When a pipe robot is changed to another bore, its detector mount slides 158 mm up two cheeks with the fixing bolts out. A jack carries the weight. One guide on each side must keep the mount from tipping away from the cheeks.

From the cheek's front face, which the mount's rear face touches:
- The mount is 20 mm thick and 152 mm high. Its side stands 0.1 mm outside the cheek's outer face.
- M4 threads in the mount's side lie 10 mm ahead, 24 mm above and below mid-height.
- The cheek's outer face has an upright groove from 7.9 to 12.9 mm behind its front, 1.5 mm deep.

The jack may stand 20 mm off the centre of a 310 N load, so the two guides together hold 6 N m. They run dry on anodised aluminium, a few times a month at most, and must not scratch it. The same part should fit both sides. Six a year.

Dry sliding on an anodised face calls for a plastic that needs no grease and does not scratch. Acetal does this and holds its size well, so I mill the part from plate on both faces.

It is a strip 148 mm high, 30 mm wide and 4 mm thick, screwed to the mount's side. Using nearly the mount's full height keeps the forces low: 6 N m over 0.148 m is about 40 N, shared by two strips.

The strip reaches 12 mm back past the cheek's front face. There a lip, 4 mm wide and 1.3 mm high, hooks into the groove. It has 0.1 mm to the groove's front wall and clears the floor, so it slides freely but catches as soon as the mount starts to tip.

Two countersunk M4 holes keep the screw heads out of the way. The strip is the same above and below its middle, so one part serves both sides.

CAD program (FreeCAD, mm):

```python
"""Gib. Lies on the mount's side and hooks into a cheek; x points forward, and y = 0 is its middle."""

import FreeCAD as App
import Part
from FreeCAD import Vector

CLEAR = {3: 3.4, 4: 4.5, 5: 5.5, 6: 6.6, 8: 9, 10: 11}
SINK = 2.24  # ISO 10642 head, in thread diameters


def paired(*points):
    """The points and their images across y = 0."""
    return [(x, side * y) for x, y in points for side in (-1, 1)]


MOUNT_Y = 636
MOUNT_T = 20
GIB_Y, GIB_H, GIB_T, GIB_LIP, GIB_SCREW_Z = (624, 654), 148, 4, (4, 1.3), (256, 304)


def over(points, z=0):
    return [Vector(x, y, z) for x, y in points]


DOWN = Vector(0, 0, -1)


def bored(shape, places, d, depth):
    return shape.cut([Part.makeCylinder(d / 2, depth, p, DOWN) for p in places])


def led_in(shape, places, d, by):
    return shape.cut([Part.makeCone(d / 2 + by, d / 2 - 1, by + 1, p, DOWN) for p in places])


def countersunk(shape, places, size, depth):
    shape = bored(shape, places, CLEAR[size], depth)
    return led_in(shape, places, CLEAR[size], (SINK * size - CLEAR[size]) / 2)


lip, height = GIB_LIP
back = GIB_Y[0] - MOUNT_Y
plate = Part.makeBox(GIB_Y[1] - GIB_Y[0], GIB_H, GIB_T, Vector(back, -GIB_H / 2, 0))
hook = Part.makeBox(lip, GIB_H, height, Vector(back, -GIB_H / 2, -height))
gib = plate.fuse(hook).removeSplitter()
gib = countersunk(gib, over(paired((MOUNT_T / 2, (GIB_SCREW_Z[1] - GIB_SCREW_Z[0]) / 2)), GIB_T), 4, GIB_T)

result = gib
Part.show(result)
```
